Design the driven wheel that grips 1.75 mm filament in a printer's feeder, with whatever carries it. Positions run along its axis, from the filament's plane, front negative.

- The axis is 5.75 mm from the filament's centre line, and the wheel should bite slightly.
- Front bearing 623 (3 x 10 x 4, inner ring 5.2 across) from -8.5 to -4.5.
- Rear bearing 695 (5 x 13 x 4, inner ring 7.6 across) from 4 to 8.
- A brass gear with a 4.975 mm bore sits behind it, from 8 to 13, and drives the wheel.
- The housing's bore between the bearings is 11 mm; assembly is from the rear.
- Torque 0.16 N m working, 0.38 N m peak. A roller presses on the filament with 48 N.
- Some filaments are abrasive.
- 50 a year.

Wheel and shaft are one turned piece, 21.5 mm long, so nothing can slip or run out between them. Abrasive filament calls for a hard surface: 420 stainless is turned, knurled and hardened, and then the journals are ground.

The axis distance sets the diameter. Less half the filament, 5.75 leaves 4.875 mm; a 5 mm radius bites 0.125 mm. The 10 mm wheel is 6 mm wide and passes the 11 mm bore.

The journals are 3 and 5 mm, ground 0.006 mm over size for a tight fit. The shoulders beside them are 4.8 and 7 mm across, smaller than the inner rings, so they don't rub on the shields. The rear journal runs on to carry the gear, which is pressed on with about 0.03 mm.

At peak torque the filament pushes back on the wheel with 380 / 5 = 76 N, square to the roller's 48 N: 90 N together. The front bearing's share of 43 N acts 2 mm from the journal's root: 86 / 2.65 = 32 MPa. Peak torque passes only the 5 mm end, at about 15 MPa in shear. Both are low for this steel.

The part in FreeCAD (millimetres):

```python
"""Feed wheel. Wheel and shaft in one: journal for the 623, knurled wheel, journal for the 695 and the gear."""

import FreeCAD as App
import Part
from FreeCAD import Vector

JOURNAL = 0.006
JOURNAL_R = {bore: (bore + JOURNAL) / 2 for bore in (3, 5)}
GEAR_Y = (9, 13)
WHEEL_D = 10
WHEEL_W = 6
FRONT_BEARING_Y, REAR_BEARING_Y = -8.5, 4


def turned(*outline):
    """The half section of a turned piece, as (radius, z) points."""
    points = [Vector(r, 0, z) for r, z in outline]
    return Part.Face(Part.makePolygon(points + points[:1]))


WHEEL_OUTLINE = [(0, FRONT_BEARING_Y), (1.2, FRONT_BEARING_Y), (JOURNAL_R[3], FRONT_BEARING_Y + 0.3), (JOURNAL_R[3], FRONT_BEARING_Y + 4), (2.4, FRONT_BEARING_Y + 4), (2.4, -WHEEL_W / 2),
                 (WHEEL_D / 2, -WHEEL_W / 2), (WHEEL_D / 2, WHEEL_W / 2), (3.5, WHEEL_W / 2), (3.5, REAR_BEARING_Y), (JOURNAL_R[5], REAR_BEARING_Y), (JOURNAL_R[5], GEAR_Y[1] - 0.3),
                 (2.2, GEAR_Y[1]), (0, GEAR_Y[1])]

wheel = turned(*WHEEL_OUTLINE).revolve(Vector(0, 0, 0), Vector(0, 0, 1), 360)

result = wheel
Part.show(result)
```
